Bottom of the electrics bay in a cleanroom machine. Datum: middle of the frame's front edge, x right, y back.

- Lies on 25 mm rails round a frame of 1000 × 900 mm outside, and on two rails at x = ±135.
- Posts, 25 mm square, pass at (±487.5, 12.5), (±487.5, 377.5), (±487.5, 887.5), (−96.5, 12.5) and (162.5, 887.5).
- Cover lips reach 16.5 mm in from the frame's outside.
- M5 fixings: generator, 19 kg, at (−205 ± 188, 605 ± 198); computer (285 ± 128, 480 ± 88); regulator (362 ± 30, 720 ± 15); mains block (245 ± 32, 790 ± 13); braces (−285 ± 120, 231) and (195.5 ± 170, 271).
- M6 feet of two mounting plates: x = −285 and 195.5, each with ±110, at y = 85 and 125.
- Eight cover switches and nine earth points stand along the edges.
- Water may drip at the rear right, where a curb is added.
- 24 needed yearly.

Water and cleaning call for stainless steel, and the floor joins a welded frame, so I choose 304 sheet, 3 mm thick, laser cut and flat.

It measures 962 × 862 mm. Its edge is 19 mm inside the frame, which leaves 6 mm lying on each outer rail and 2.5 mm free to the cover lips. The eight post notches are 7.5 mm deep, four at the corners and four 28 mm wide along the edges, and stay 1.5 mm clear of the posts.

The generator brings the worst load. It stands across the rail at x = −135, which carries part of it. Even all its 190 N, spread on a 380 mm wide strip over the 327 mm between rails, would bend the sheet only about 0.5 mm.

3 mm is too thin for a good M5 thread, so the twenty M5 places get 7.2 mm holes that centre weld nuts from below. Nobody then has to hold a nut under the machine. The cover switches need only M3, which is tapped straight into the sheet. Small pilot holes place the nine earth studs.

The regulator's four holes and the earth stud's at (335, 845) lie inside the curb. Welded only at points, the nuts and the stud would let water through the floor round them. So I have those four nuts welded all round from below, and that stud all round its flange from above. The regulator's screws are set with thread sealant, which closes the way through the threads.

The model, in CadQuery:

```python
"""Floor."""

import cadquery as cq

CLEARANCE = {2.5: 2.9, 3: 3.4, 4: 4.5, 5: 5.5, 6: 6.6, 8: 9}
WELD_NUT_PILOT = (7, 0.7)
WIDTH = 1000
DEPTH = 900
TUBE = 25
SIDE, INSIDE = WIDTH / 2, WIDTH / 2 - TUBE
FRONT_POST_X = -96.5
REAR_POST_X = 162.5
FASCIA_Y = 340
UPRIGHT_D = 50
HOOD_Y = FASCIA_Y + UPRIGHT_D
FLOOR_T, LEDGE = 3, 19
PANEL_INSET = 2.5
BRACE_REACH = 110
BRACE_EYE = 16
STUD_PILOT = (4, 2.5)
GENERATOR, COMPUTER, REGULATOR, INLET_BLOCK = (380, 400, 133), (240, 200, 80), (44, 54, 120), (48, 50, 48)


def grid(dx, dy, x=0, y=0):
    return sorted({(x + i * dx / 2, y + j * dy / 2) for i in (-1, 1) for j in (-1, 1)})


AXIS_X, NEAR_Y, FAR_Y = SIDE - TUBE / 2, TUBE / 2, DEPTH - TUBE / 2
POSTS = [
    *grid(2 * AXIS_X, FAR_Y - NEAR_Y, 0, DEPTH / 2),
    (FRONT_POST_X, NEAR_Y),
    (REAR_POST_X, FAR_Y),
    *grid(2 * AXIS_X, 0, 0, HOOD_Y - TUBE / 2),
]

# Mounting plates: middle of each plate, and its distance from the front
POWER = (-285, 105)
CONTROL = ((FRONT_POST_X + TUBE / 2 + INSIDE) / 2, 145)
PLATE_FOOT_SCREWS = [(x + dx, y - 20) for x, y in (POWER, CONTROL) for dx in (-110, 0, 110)]
BRACES = [
    spot
    for (x, y), span in ((POWER, 240), (CONTROL, 340))
    for spot in grid(span, 0, x, y + BRACE_REACH + BRACE_EYE)
]

INTERLOCK_INSET = PANEL_INSET + 45
LOWER_INTERLOCKS = [
    *[(along + dx, INTERLOCK_INSET) for along in (-455, 260) for dx in (-10, 10)],
    *[(along + dx, DEPTH - INTERLOCK_INSET) for along in (80, 195) for dx in (-10, 10)],
    *[(x, along + dy) for x in (INTERLOCK_INSET - SIDE, SIDE - INTERLOCK_INSET) for along in (320, 435) for dy in (-10, 10)],
]

# Bonds of the panels to the floor, and one more earth stud
FLOOR_EARTHS = [
    (-290, 45),
    (335, DEPTH - 55),  # inside the curb: this stud is welded all round
    (100, 50),
    (-425, DEPTH - 36),
    *[(x, y) for y in (275, 620) for x in (40 - SIDE, SIDE - 40)],
    (-150, 45),
]


def foot_screws(size, x, y):
    return grid(size[0] + 16, size[1] - 24, x, y)


FLOOR_NUTS = [
    *grid(GENERATOR[1] - 24, GENERATOR[0] + 16, -205, 605),  # the generator stands a quarter turn round
    *foot_screws(COMPUTER, 285, 480),
    *foot_screws(REGULATOR, 362, 720),  # inside the curb: these nuts are welded all round
    *foot_screws(INLET_BLOCK, REAR_POST_X + TUBE / 2 + 70, 790),
    *BRACES,
]


def make_floor():
    notches = (
        cq.Workplane("XY")
        .pushPoints(POSTS)
        .rect(TUBE + 3, TUBE + 3)
        .extrude(FLOOR_T)
        .edges("|Z")
        .fillet(3)
    )
    return (
        cq.Workplane("XY")
        .center(0, DEPTH / 2)
        .rect(WIDTH - 2 * LEDGE, DEPTH - 2 * LEDGE)
        .extrude(FLOOR_T)
        .cut(notches)
        .faces(">Z")
        .workplane(origin=(0, 0, FLOOR_T))
        .pushPoints(LOWER_INTERLOCKS)
        .hole(3)
        .pushPoints(FLOOR_NUTS)
        .hole(WELD_NUT_PILOT[0] + 0.2)
        .pushPoints(PLATE_FOOT_SCREWS)
        .hole(CLEARANCE[6])
        .pushPoints(FLOOR_EARTHS)
        .hole(STUD_PILOT[0] + 0.3)
    )


result = make_floor()
```
